A small video camera on a vehicle's nose needs a fixed foot on which its cradle can tilt 15° each way and be clamped by hand tools. From the centre of an M3 nut in the panel's top face, the tilt axis is 6.5 mm ahead and 16.5 mm up, and a clamping screw 5 mm ahead and 9 mm up, both M3 and across the vehicle; the cradle's two cheeks are 45 mm apart inside, centred on the nut. A meter's bezel begins 8 mm behind the nut, and the camera with its cradle weighs about 0.1 kg. It stands in the open, and 300 are needed a year.

With only 0.1 kg to hold, 1.5 mm S235 is ample. I cut it by laser, fold up the front wall, then fold an ear at each side, and powder coat it.

The ears' outer faces are 44.4 mm apart over the bare metal. At 45 mm they would leave the cradle's cheeks no play: with some 0.08 mm of powder on each, the ears would measure 45.16 mm and jam. Now they measure 44.56 mm when coated; the cheeks slip over them with 0.44 mm of play, and close on them when the screws are tightened. Each ear has 3.4 mm holes for the tilt axis and the clamping screw. The clamp holes lie beside the ears' bends, so they are drilled after folding.

The front wall leans forward at 55° and leaves the fixing screw open to a key from above. The flange reaches 5.5 mm behind that screw, short of the meter. It has three holes 14 mm apart, and the middle one is used. A single M3 holds the foot, so a hard knock can turn it. The front wall also has two small windows.

CAD program (build123d, mm):

```python
"""Camera foot. x points ahead and z up; the nut's centre in the panel's top face is at (261.5, 0, 191.5)."""

import math
from build123d import *

SHEET = 1.5  # body sheet; every bend has an inside radius of one thickness
CLEAR = {3: 3.4, 4: 4.5, 5: 5.5, 6: 6.6}
SIDES = (1, -1)
HULL_TOP = 190
PANEL_X = 239
PANEL_L = 54
PANEL_INSET = 4.5
PANEL_TOP = HULL_TOP + SHEET
TILT_AT = (268, 208)
TILT_CLAMP_AT = (266.5, 200.5)
BRACKET_T, FOOT_REAR, FOOT_HEEL, FOOT_SLANT, FOOT_RISE, FOOT_Y = SHEET, 256, 268, 55, 17.3, 22.2  # the ears are 44.4 over bare metal, to slip between cheeks 45 apart once coated


def polar(r, angle):
    return r * math.cos(math.radians(angle)), r * math.sin(math.radians(angle))


def shape(points):
    """A closed outline, face up whichever way round its points run."""
    area = sum(a[0] * b[1] - a[1] * b[0] for a, b in zip(points, points[1:] + points[:1]))
    return Polygon(*(points if area > 0 else points[::-1]), align=None)


def strip(points, t=SHEET):
    """Section of folded sheet: one face follows the points, and the metal lies to their left."""
    line = [Vector(p) for p in points]
    lefts = [Vector(0, 0, 1).cross((b - a).normalized()) for a, b in zip(line, line[1:])]
    pairs = list(zip(lefts[:1] + lefts, lefts + lefts[-1:]))
    back = [p + (a + b) * (t / (1 + a.dot(b))) for p, (a, b) in zip(line, pairs)]
    with BuildSketch() as section:
        shape([(p.X, p.Y) for p in line + back[::-1]])
        for p, q, (a, b) in list(zip(line, back, pairs))[1:-1]:
            inside, outside = (q, p) if a.cross(b).Z > 0 else (p, q)
            fillet(section.vertices().sort_by_distance(outside)[0], 2 * t)
            fillet(section.vertices().sort_by_distance(inside)[0], t)
    return section.sketch


def along_y(section, y0, y1):
    """Extrudes a sketch drawn in x and z."""
    extrude(Plane.XZ.offset(-y0) * section, amount=abs(y1 - y0), dir=(0, math.copysign(1, y1 - y0), 0))


def across(x, y, z, way):
    """A place whose z points along +y or -y, and whose y points up."""
    return Plane((x, y, z), x_dir=(-way, 0, 0), z_dir=(0, way, 0)).location


def pierce(d, places, reach=2 * SHEET):
    with Locations(*places):
        Cylinder(d / 2, 2 * reach, mode=Mode.SUBTRACT)


t, foot_half = BRACKET_T, 19
slant = Plane((FOOT_HEEL, 0, PANEL_TOP), x_dir=(0, 1, 0), z_dir=(polar(1, FOOT_SLANT)[0], 0, polar(1, FOOT_SLANT)[1]))
top = Vector(FOOT_HEEL, PANEL_TOP) + Vector(polar(FOOT_RISE, FOOT_SLANT))
with BuildPart() as foot:
    along_y(strip([(FOOT_REAR, PANEL_TOP), (FOOT_HEEL, PANEL_TOP), (top.X, top.Y)], t), -foot_half, foot_half)
    extrude(slant.offset(2.8) * strip([(-FOOT_Y, 14), (-FOOT_Y, 0), (FOOT_Y, 0), (FOOT_Y, 14)], t), amount=FOOT_RISE - 2.8, dir=slant.z_dir)
    tips = foot.edges().filter_by(Axis.Y).filter_by(lambda e: slant.to_local_coords(e.center()).Y > 13.9)
    fillet(tips, 3.5)
    with Locations(*[slant.location * Pos(y, 0, 10.5) for y in (-7, 7)]):
        Box(7, 4 * t, 6, mode=Mode.SUBTRACT)
    pierce(CLEAR[3], [across(x, side * FOOT_Y, z, side) for x, z in (TILT_AT, TILT_CLAMP_AT) for side in SIDES])
    pierce(CLEAR[3], [(PANEL_X + PANEL_L / 2 - PANEL_INSET, y, PANEL_TOP) for y in (-14, 0, 14)])

result = foot.part
```
